- This is the end piece through which a cooling unit's pipe meets a customer's hose at the rear.
- Datum: the rear panel's outer face, on the pipe's axis.
- Outside: a 1-inch hygienic clamp hose end, flange 50.5 mm, bore 25.4, with a gasket bead on a 43.5 mm circle. Its clamp is 62 mm across and 16 wide, centred on the joint, and needs 15 mm of finger room before the panel.
- The 1.5 mm panel is slid on over the finished port; its hole is 53 mm.
- Just inside the panel, a 4.8 mm plate with a 38.3 mm hole is welded to the port and takes the hose's pull.
- Inside the case: a 38.1 × 1.6 mm stainless pipe, welded on and cut to suit.
- Water or 25% glycol, 152 l/min, up to 10 bar.
- Four in each unit, 1,600 a year.

Two bores have to meet here: 25.4 mm at the hose and 34.9 mm in the pipe. I turn the port from 316 hollow bar, which welds to the pipe and resists both liquids.

The small bore runs 28 mm in from the flange face, then opens over 20 mm at about 13° a side, so the flow isn't met by a step. The last 4 mm have the pipe's own bore and 1.6 mm wall for a butt weld. At 10 bar that wall sees 1 × 34.9 / 3.2 = 11 MPa.

Behind the flange the outside stays at 38.1 mm, so the plate slides on from the inner end. The 50.5 mm flange passes the panel's hole. Its face stands 28 mm out, which leaves about 21 mm between clamp and panel. A turned groove, 1.2 mm deep, takes the gasket's bead. Total length is 52 mm.

CAD program (FreeCAD, mm):

```python
"""Port. The flange's face is at z = 0, 28 mm outside the panel's outer face; z runs into the case."""

from math import radians, tan
import FreeCAD as App
import Part
from FreeCAD import Vector

PIPE_D = 38.1
PIPE_WALL = 1.6
PIPE_BORE = PIPE_D - 2 * PIPE_WALL
FERRULE_D = 50.5
FERRULE_RIM = 2.85
FERRULE_TAPER = 20
BEAD_PCD = 43.5
BEAD_R = 1.5875
BEAD_DEEP = 1.2
PORT_L = 52
PORT_BORE = 25.4
PORT_OUT = 28


def turned(*outline):
    """A round piece from its half section, (radius, z)."""
    points = [Vector(r, 0, z) for r, z in outline]
    face = Part.Face(Part.makePolygon(points + points[:1]))
    return face.revolve(Vector(0, 0, 0), Vector(0, 0, 1), 360)


def clamp_flange(neck=PIPE_D):
    """The half section of an ISO 2852 flange, from its rim down to the neck."""
    return [(FERRULE_D / 2, 0), (FERRULE_D / 2, FERRULE_RIM), (neck / 2, FERRULE_RIM + (FERRULE_D - neck) / 2 * tan(radians(FERRULE_TAPER)))]


def bead():
    """The groove for a clamp gasket's bead, in a face at z = 0."""
    return Part.makeTorus(BEAD_PCD / 2, BEAD_R, Vector(0, 0, BEAD_DEEP - BEAD_R))


def ferrule(*section, neck=PIPE_D):
    """A clamp end with its face at z = 0; section: from the neck, round the far end and down the bore."""
    return turned(*clamp_flange(neck), *section).cut(bead())


PORT_INSIDE = [(PIPE_BORE / 2, PORT_L), (PIPE_BORE / 2, PORT_L - 4), (PORT_BORE / 2, PORT_OUT), (PORT_BORE / 2, 0)]

result = ferrule((PIPE_D / 2, PORT_L), *PORT_INSIDE)
Part.show(result)
```
